Between the steel front plate of an electrolyser stack and the live terminal plate behind it, this part must hold off 48 V and lead pure water and hydrogen through at up to 3 bar and 75 °C, without letting them wash the steel. From the common centre, seen from the front with x to the right and y up, the steel plate is 118 mm square with G1/8 bores (8.57 mm inside the thread) at (−23, −44), (23, 44) and (−23, 44), in which fittings leave the last 1.8 mm free, and the terminal plate is 115 mm square and 1.5 mm thick, with 8 mm holes at the same three places by which this part alone must locate it; the cells' passages behind are 6 mm. The three pieces are lowered together over eight upright tubes of 10 mm diameter, at the corners and mid-sides of a 92 mm square, and then clamped with 10 kN; 1,000 a year.

One piece has to insulate, seal, line and locate, so I mould it in silicone, which stands hot pure water and can carry all these features in one compression tool.

- **Sheet:** 2 mm thick and 116 mm square, so it overhangs the live plate's square by 0.5 mm all round. The bolt holes are 11.5 mm, which gives the tubes 0.75 mm a side when the group is lowered blind.
- **Seals:** a bead round each port, 11 mm inside, 1.5 mm wide and 0.5 mm high. Clamped flat, bead and sheet are squeezed 0.5 in 2.5 mm, or 20%.
- **Collars:** 8.6 mm in diameter, a light fit in the bore. They stand 2.4 mm high in 1.8 mm of room, so the fitting's tip closes on them and covers the thread.
- **Nipples:** 8 mm in diameter on the other face, to hold the terminal plate. At 1 mm high they stay inside its thickness.

A 6 mm bore runs through each port and matches the passages behind.

The part in build123d (millimetres):

```python
"""Front insulator. Its beads seal the ports on the end plate; its collars keep the water off the tapped bores.
It is drawn with the steel plate's side up; z = 0 is the face on the terminal plate."""

from build123d import *

BOLT_PITCH = 46
SLEEVE_HOLE, ENTRY_HOLE = 10.5, 11.5  # for layers that the tubes locate, not used here; for pieces lowered over the tubes, as this one
PORT_X, PORT_Y = BOLT_PITCH / 2, 44
CORNERS = [(i * BOLT_PITCH, j * BOLT_PITCH) for i, j in ((1, 1), (-1, 1), (-1, -1), (1, -1))]
SIDES = [(i * BOLT_PITCH, j * BOLT_PITCH) for i, j in ((0, 1), (-1, 0), (0, -1), (1, 0))]
BOLTS = CORNERS + SIDES
INLET, OUTLET, HYDROGEN = PORTS = [(i * PORT_X, j * PORT_Y) for i, j in ((-1, -1), (1, 1), (-1, 1))]
INSULATOR, INSULATOR_R = 116, 13.5  # it overhangs the live plate
FRONT_INSULATOR_T = 2
PORT_BEAD_D, PORT_BEAD_H = 11, 0.5  # inside and height of the beads round the ports: 20% squeeze
LINER_D, LINER_H = 8.6, 2.4  # collars that line the ports up to the fittings' tips
NIPPLE_D, NIPPLE_H = 8, 1  # they locate the terminal plate by its ports
MANIFOLD = 6
BEAD_W = 1.5
UP = (Align.CENTER, Align.CENTER, Align.MIN)
DOWN = (Align.CENTER, Align.CENTER, Align.MAX)


def layer_sketch(side, radius, bolt_hole=SLEEVE_HOLE):
    """A rounded square with the bolt holes."""
    with BuildSketch() as layer:
        RectangleRounded(side, side, radius)
        with Locations(BOLTS):
            Circle(bolt_hole / 2, mode=Mode.SUBTRACT)
    return layer.sketch


with BuildPart() as insulator:
    extrude(layer_sketch(INSULATOR, INSULATOR_R, ENTRY_HOLE), amount=FRONT_INSULATOR_T)
    with BuildSketch(Plane.XY.offset(FRONT_INSULATOR_T)), Locations(PORTS):
        Circle(PORT_BEAD_D / 2 + BEAD_W)
        Circle(PORT_BEAD_D / 2, mode=Mode.SUBTRACT)
    extrude(amount=PORT_BEAD_H)
    with Locations(PORTS):
        Cylinder(LINER_D / 2, FRONT_INSULATOR_T + LINER_H, align=UP)
        Cylinder(NIPPLE_D / 2, NIPPLE_H, align=DOWN)
        Hole(MANIFOLD / 2)

result = insulator.part
```
